The upper cover of a bench instrument closes its top and both sides. Sizes are from the front seam (x), the middle of the width (y) and the bench (z), in mm.
- It goes over two metal end walls, 491 wide with their tops at z = 596. The rear wall's outer face is at x = 636 and has M4 threads at y = ±233, z = 170 and 550.
- In front it lines up with a bezel 500 wide, its top at z = 600, with 10 mm edge radii, which ends at x = -1.
- Lower side panels end at z = 124.5.
- On the side y = -250, flush doors fill x = 79 to 409 up to z = 196, with 5 mm corners.
- Separate caps close the two rear top corners, 15 mm along each edge.
- It lifts off upward for service. Room temperature may vary by 20 °C.
- 400 a year.

At 400 a year a mould this large would not pay, so I cut one blank from 4 mm ABS sheet and bend it hot into an upturned U. Inside it is 492 mm wide, 0.5 mm free on each side of the end walls, and the top rests on them. The long edges have the bezel's 10 mm outside radius.

The rear edges turn inward round an 8 mm outside radius, 26 mm on the sides and 14 mm on top. The side returns reach the four screws, which sit 17 mm in from the outer face. All returns stop short of the corners, because a sheet cannot be bent both ways there; the caps cover the gaps.

ABS grows about 0.8 mm over the 466 mm between the left and right screws in 20 °C, so the holes are 5.5 mm for M4. The door notch is 332 mm wide and reaches z = 197, which leaves 1 mm round the doors. The lower edge is at 125.5, again for a 1 mm seam.

The part in build123d (millimetres):

```python
"""Shell."""

from build123d import *

def grid(xs, ys):
    return [(x, y) for x in xs for y in ys]


LENGTH = 640
WIDTH = 500
TOP = 600
SIDE, SKIN, CORNER_R, REAR_R, CAP, GAP, SEAM_Z = WIDTH / 2, 4, 10, 8, 15, 1, 125
DOOR_X = 244
DOOR_W = 332
DOOR_Z0 = 69
DOOR_Z1 = 197
DOOR_R = 6
SHEET = 1.5
SHELL_HOLES = grid((-233, 233), (85, 170, 550))
X, Y, Z = Vector(1, 0, 0), Vector(0, 1, 0), Vector(0, 0, 1)
CUT = Mode.SUBTRACT
HANG = (Align.CENTER, Align.CENTER, Align.MAX)
HERE = [(0, 0)]


def facing(way, level, points=HERE):
    """Places on the plane at that level of an axis, their z along way; points give the other two coordinates."""
    axis = [abs(v) for v in way].index(1)
    return [Plane((*p[:axis], level, *p[axis:]), x_dir=Y if axis == 0 else X, z_dir=way).location for p in points]


def drill(places, d, depth):
    with Locations(*places):
        Cylinder(d / 2, depth, align=HANG, mode=CUT)


def flange(a, b, up, height, t=SHEET, r=SHEET):
    """A leg bent toward up from the outer edge a-b of a sheet that lies to the left of that edge."""
    along = Vector(b) - Vector(a)
    with BuildSketch(Plane(a, x_dir=along.cross(up), z_dir=-along)) as section:
        with Locations((0, r + t)):
            Circle(r + t)
            Circle(r, mode=CUT)
        Rectangle(r + t, r + t, align=Align.MIN, mode=Mode.INTERSECT)
        with Locations((r, r + t)):
            Rectangle(t, height - r - t, align=Align.MIN)
    extrude(section.sketch, along.length, dir=along.normalized())


def door_opening():
    with BuildSketch(Plane.XZ.offset(SIDE)) as opening:
        with Locations((DOOR_X, (DOOR_Z0 + DOOR_Z1) / 2)):
            RectangleRounded(DOOR_W, DOOR_Z1 - DOOR_Z0, DOOR_R)
    extrude(opening.sketch, -SKIN, mode=CUT)


end, low = LENGTH - REAR_R, SEAM_Z + GAP / 2
with BuildPart() as p:
    with BuildSketch(Plane.YZ):
        RectangleRounded(WIDTH, 2 * TOP, CORNER_R)
        RectangleRounded(WIDTH - 2 * SKIN, 2 * (TOP - SKIN), CORNER_R - SKIN, mode=CUT)
    extrude(amount=end)
    split(bisect_by=Plane.XY.offset(low))
    flange((end, SIDE - CAP, TOP), (end, CAP - SIDE, TOP), -Z, CAP - 1, SKIN, REAR_R - SKIN)  # rear returns
    flange((end, -SIDE, TOP - CAP), (end, -SIDE, low), Y, 26, SKIN, REAR_R - SKIN)
    flange((end, SIDE, low), (end, SIDE, TOP - CAP), -Y, 26, SKIN, REAR_R - SKIN)
    drill(facing(X, LENGTH, SHELL_HOLES), 5.5, SKIN)
    door_opening()

result = p.part
```
